A pool robot's pump lifts water with an 80 mm propeller that stands on a flat motor housing, and this part surrounds the propeller and separates its suction side from its pressure side. With z = 0 on the housing and the propeller's axis as centre (x sideways, y rearward), the propeller fills z = 27 to 48, and four bosses for 3.5 mm screws end at z = 14 on a radius of 53.5 mm at 45°. A stiffening rib on the housing, 2.6 mm wide and 8 mm high, runs sideways at y = 39. The outlet duct, 320 mm wide and open below, stands at z = 51 with 3.5 mm screws at (±140, −24), (±142, 51), (±30, −52) and (±70, −27). The pump's 5 kPa presses the dividing surface down with about 80 N; a 12 mm test finger must not reach the blades from below; 20,000 a year.

One ABS moulding does three jobs: ring, finger guard and floor of the duct. That saves two joints, one of which could leak pressure back to the suction side.

The ring's bore leaves 1 mm round the blade tips and opens to 85 mm at its lower mouth, to lead the water in.

Twenty-four bars hang from the ring down to z = 9. They leave 7.5 to 8.3 mm between them and 9 mm under their ends, or 1 mm where the housing's rib passes under the rear ones, all less than the 12 mm finger.

The floor is a 3 mm plate at z = 48 to 51, with ears and bosses under the duct's eight screws. Four hollow legs carry it to the housing, with about 20 N on each. The screwdriver goes down inside them, so short screws hold the guard from above.

Core and cavity form all of this without slides, because bars, legs and bore all run along the axis.

CAD program (build123d, mm):

```python
"""Propeller guard. The ring round the propeller on four hollow legs, with bars 8 apart across its intake; its plate is the floor of the outlet duct, here called the manifold.

The housing's top lies at z = 151, and the propeller's axis at x = 0, y = 87.
"""

import math
from build123d import *

WALL = 3
DRAFT, SLIGHT = math.tan(math.radians(1)), math.tan(math.radians(0.6))  # draft on walls; on ribs, bosses and bores
ROOT_R = 1
SIDES = (1, -1)  # left, right
Z = Vector(0, 0, 1)
PUMP_Y = 87
PROP_Z = 178
PROP_D = 80
GUARD_BARS, GUARD_FOOT = 24, 160
DUCT_FLOOR = 202
MOUTH_X = 160
MOUTH_Y = (72, 129)
MANIFOLD = [(44, 43, 8), (50, 70, 10), (148, MOUTH_Y[0]), (175, MOUTH_Y[0]), (175, MOUTH_Y[1]), (148, MOUTH_Y[1]), (44, 131)]


def place(axis, u, v, h):
    """A point from the two coordinates across an axis and the one along it."""
    return Vector({"x": (h, u, v), "y": (u, h, v), "z": (u, v, h)}[axis])


def outline(corners, axis="z", h=0, inset=0):
    """A closed wire through corners (u, v) or (u, v, radius), moved inward by inset."""
    spots = [Vector(c[0], c[1]) for c in corners]
    hand = math.copysign(1, sum(a.cross(b).Z for a, b in zip(spots, spots[1:] + spots[:1])))
    runs = []
    for k, spot in enumerate(spots):
        come, go = (spot - spots[k - 1]).normalized(), (spots[(k + 1) % len(spots)] - spot).normalized()
        turn = math.atan2(come.cross(go).Z, come.dot(go))
        tip = spot + Z.cross(come + go) * (hand * inset / (1 + come.dot(go)))
        if len(corners[k]) > 2 and corners[k][2]:
            radius = max(corners[k][2] - inset * hand * math.copysign(1, turn), 0.4)
            reach, sag = radius * math.tan(abs(turn) / 2), radius * (1 / math.cos(turn / 2) - 1)
            run = [tip - come * reach, tip + (go - come).normalized() * sag, tip + go * reach]
        else:
            run = [tip]
        runs.append([place(axis, p.X, p.Y, h) for p in run])
    return chain(runs)


def chain(runs):
    """A closed wire of lines from run to run; a run is one point, or three on an arc."""
    edges = []
    for run, after in zip(runs, runs[1:] + runs[:1]):
        if len(run) == 3:
            edges.append(Edge.make_three_point_arc(*run))
        if (after[0] - run[-1]).length > 1e-6:
            edges.append(Edge.make_line(run[-1], after[0]))
    return Wire(edges)


def prism(corners, axis, start, end, inset=0, draft=0):
    """An outline drawn out along an axis; with draft it narrows from start to end."""
    first = outline(corners, axis, start, inset)
    if not draft:
        return Solid.extrude(Face(first), place(axis, 0, 0, end - start))
    return Solid.make_loft([first, outline(corners, axis, end, inset + draft * abs(end - start))], ruled=True)


def rect(u0, u1, v0, v1, radius=0):
    return [(u0, v0, radius), (u1, v0, radius), (u1, v1, radius), (u0, v1, radius)]


def block(x0, x1, y0, y1, z0, z1):
    return prism(rect(x0, x1, y0, y1), "z", z0, z1)


def polar(radius, degrees, centre=(0, 0)):
    return centre[0] + radius * math.cos(math.radians(degrees)), centre[1] + radius * math.sin(math.radians(degrees))


def pointing(at, way):
    return Location(Plane(origin=Vector(at), z_dir=Vector(way)))


def turned(profile, at=(0, 0, 0), way=Z):
    """A solid of revolution from corners (radius, height), standing at a point along a way."""
    return pointing(at, way) * Solid.revolve(Face(outline(profile, "y")), 360, Axis.Z)


def peg(at, way, length, d, draft=0):
    """A round peg or hole from a point along a way; it narrows by draft, and widens if that is negative."""
    return turned([(0, 0), (d / 2, 0), (d / 2 - draft * length, length), (0, length)], at, way)


def mirrored(half):
    """A whole outline from the corners of its left half."""
    return half + [(-c[0], *c[1:]) for c in half[::-1]]


def ring_of(count, radius, start=0, centre=(0, 0)):
    return [polar(radius, start + 360 * k / count, centre) for k in range(count)]


def boss(at, way, length, d):
    """A screw boss from its free face toward its root."""
    return peg(at, way, length, 2 * d + 0.4, -SLIGHT)


def pilot(at, way, depth, d):
    """The hole for a thread-forming screw, with a lead-in."""
    r = 0.41 * d
    return turned([(0, 0), (r + 0.5, 0), (r, 0.5), (r - SLIGHT * depth, depth), (0, depth)], at, way)


def clearance(seat, way, d, depth=WALL):
    """The through hole under a screw head that faces a way."""
    return peg(Vector(seat) + Vector(way), -Vector(way), depth + 1.5, d + 0.5)


def cup(seat, way, length, d, floor=WALL):
    """The outside of a well in which a screw head sits."""
    return peg(Vector(seat) - Vector(way) * floor, way, length + floor, 1.9 * d + 6.5, -DRAFT)


def well(seat, way, length, d):
    return peg(seat, way, length, 1.9 * d + 2, -DRAFT)


def inside_corners(part, keep):
    """The sharp inside edges of a part whose middles pass a test."""
    beside, found = {}, []
    for face in part.faces():
        for edge in face.edges():
            beside.setdefault(edge, []).append(face)
    for edge, faces in beside.items():
        spot = edge.position_at(0.5)
        if keep(spot) and faces[0].normal_at(spot).cross(faces[-1].normal_at(spot)).dot(edge.tangent_at(0.5)) < -0.2:
            found.append(edge)
    return found


def level(value, *heights):
    """Whether a coordinate lies at one of some heights."""
    return any(abs(value - height) < 0.01 for height in heights)


def paired(x, y, z, way):
    return [(Vector(s * x, y, z), Vector(s * way.X, way.Y, way.Z)) for s in SIDES]


TOWER_FIX = paired(70, 60, DUCT_FLOOR + 2 * WALL, Z)
GUARD_FIX = [(Vector(x, y, 168), Z) for x, y in ring_of(4, 53.5, 45, (0, PUMP_Y))]
MANIFOLD_FIX = [s for x, y in ((140, 63), (142, 138), (30, 35)) for s in paired(x, y, DUCT_FLOOR + WALL, Z)]


def manifold_form(inset, start, end):
    reach = MOUTH_X + (inset >= 0)
    return (prism(mirrored(MANIFOLD), "z", start, end, inset, DRAFT) & block(-reach, reach, 0, 200, 150, 300)).solid()


def manifold_ears(start, end):
    """A tab from each screw to the duct's wall."""
    return [prism(rect(at.X - 5, at.X + 5, *((at.Y - 5, at.Y + 10.5) if at.Y < PUMP_Y else (at.Y - 8, at.Y + 5)), 2.5), "z", start, end)
            for at, way in MANIFOLD_FIX + TOWER_FIX]


pump, low, bore = Vector(0, PUMP_Y, 0), DUCT_FLOOR - WALL, PROP_D / 2 + 1
seats = [Vector(at.X, at.Y, DUCT_FLOOR) for at, way in MANIFOLD_FIX + TOWER_FIX]
with BuildPart() as guard:
    add([manifold_form(-2.5, low, DUCT_FLOOR), *manifold_ears(low, DUCT_FLOOR)])
    add(turned([(0, PROP_Z - 3), (bore + 2.9, PROP_Z - 3), (bore + 3.2, low + 1), (0, low + 1)], pump))
    add([cup(at, way, low + 1 - at.Z, 3.5) for at, way in GUARD_FIX] + [boss(at - Z * 16, Z, 14, 3.5) for at in seats])
    fillet(inside_corners(guard.part, lambda p: level(p.Z, low)), ROOT_R)
    holes = [turned([(0, PROP_Z - 3), (bore + 1.5, PROP_Z - 3), (bore, PROP_Z - 1), (bore + 0.3, DUCT_FLOOR), (0, DUCT_FLOOR)], pump)]
    holes += [well(at, way, 40, 3.5) for at, way in GUARD_FIX] + [clearance(at, way, 3.5) for at, way in GUARD_FIX]
    add(holes + [pilot(at, -Z, 14, 3.5) for at in seats], mode=Mode.SUBTRACT)
    with Locations(pump), PolarLocations(0, GUARD_BARS):
        add(prism(rect(bore + 0.1, bore + 2.8, -1.6, 1.6), "z", PROP_Z - 1, GUARD_FOOT, 0, DRAFT))

result = guard.part
```
